- Closes the cable room at the foot of a robot arm's horn, and presses a rubber grommet on to the cables.
- Datum: turning axis at floor level; X forward, Y up.
- Milled box face: X -115 to 115, Y 174 to 297, upper corners sloped.
- Six M4 threads at (±108, 181), (±108, 254), (±47, 290); two M5 threads on posts at (0, 195), (0, 258).
- The grommet, 18 × 34 mm, is centred near (61, 263) and stands 2 mm proud of the face; the cover must push it flush.
- Oily dust; opened whenever a cable is changed.
- Needed: 300 a year.

The grommet decides this piece: a plain dust cover could be thin, but this one must squeeze rubber by 2 mm and stay flat. I take 3 mm DC01, laser-cut, tumbled and painted.

The grommet lies among three screws, at 30, 48 and 61 mm from its middle, so the plate has short spans just where it is loaded and needs no folded edge. The M5 screw on the upper post is one of them.

The outline follows the box face, with 5 mm corner radii, so nothing stands out to catch a sleeve. Holes of 4.5 and 5.5 mm let all eight screws find their threads in a casting milled in a separate set-up.

The part in build123d (millimetres):

```python
"""Side cover."""

import math
from build123d import *

CLEARANCE = {3: 3.4, 4: 4.5, 5: 5.5, 6: 6.6, 8: 9, 10: 11, 14: 15.5}


def belt_path(circles):
    """A closed outline laid anticlockwise round circles (x, y, radius, bow). bow is the radius of the run to the next circle: hollow if positive,
    bulging if negative, straight if left off. A negative radius is an inside corner. Gives (start, end, centre, radius) of each line and arc;
    an arc's radius is positive if it turns left."""
    runs = []
    for (x0, y0, r0, *bow), (x1, y1, r1, *_) in zip(circles, [*circles[1:], circles[0]]):
        a, b = complex(x0, y0), complex(x1, y1)
        span, along = abs(b - a), (b - a) / abs(b - a)
        if bow and bow[0]:
            bow = bow[0]
            forward = ((bow + r0) ** 2 - (bow + r1) ** 2 + span ** 2) / (2 * span)
            centre = a + along * complex(forward, -math.copysign(math.sqrt((bow + r0) ** 2 - forward ** 2), bow))
            runs.append((a + (centre - a) * r0 / (bow + r0), b + (centre - b) * r1 / (bow + r1), centre, -bow))
        else:
            out = along * complex((r0 - r1) / span, -math.sqrt(1 - ((r0 - r1) / span) ** 2))
            runs.append((a + out * r0, b + out * r1, None, 0))
    path = []
    for (x, y, r, *_), before, run in zip(circles, [runs[-1], *runs], runs):
        path += [(before[1], run[0], complex(x, y), r), run]
    return path


def belt(circles):
    with BuildSketch() as sketch:
        with BuildLine():
            for start, end, centre, radius in belt_path(circles):
                if centre is None:
                    Line((start.real, start.imag), (end.real, end.imag))
                else:
                    middle = centre - 1j * radius * (end - start) / abs(end - start)
                    ThreePointArc(*[(p.real, p.imag) for p in (start, middle, end)])
        make_face()
    return sketch.sketch


COVER_OUTLINE = [(110, 179, 5), (110, 256, 5), (49, 292, 5), (-49, 292, 5), (-110, 256, 5), (-110, 179, 5)]
COVER = 3
COVER_SCREWS = [(side * x, y) for side in (1, -1) for x, y in ((108, 181), (108, 254), (47, 290))]
COVER_POSTS = [(0, 195), (0, 258)]
SIDE_COVER_CUT = (COVER_OUTLINE, [(COVER_SCREWS, CLEARANCE[4]), (COVER_POSTS, CLEARANCE[5])])


def blank(outline, holes):
    with BuildSketch() as sketch:
        add(belt(outline))
        for spots, d in holes:
            with Locations(*spots):
                Circle(d / 2, mode=Mode.SUBTRACT)
    return sketch.sketch


with BuildPart() as cover:
    extrude(blank(*SIDE_COVER_CUT), amount=COVER, dir=(0, 0, 1))

result = cover.part
```
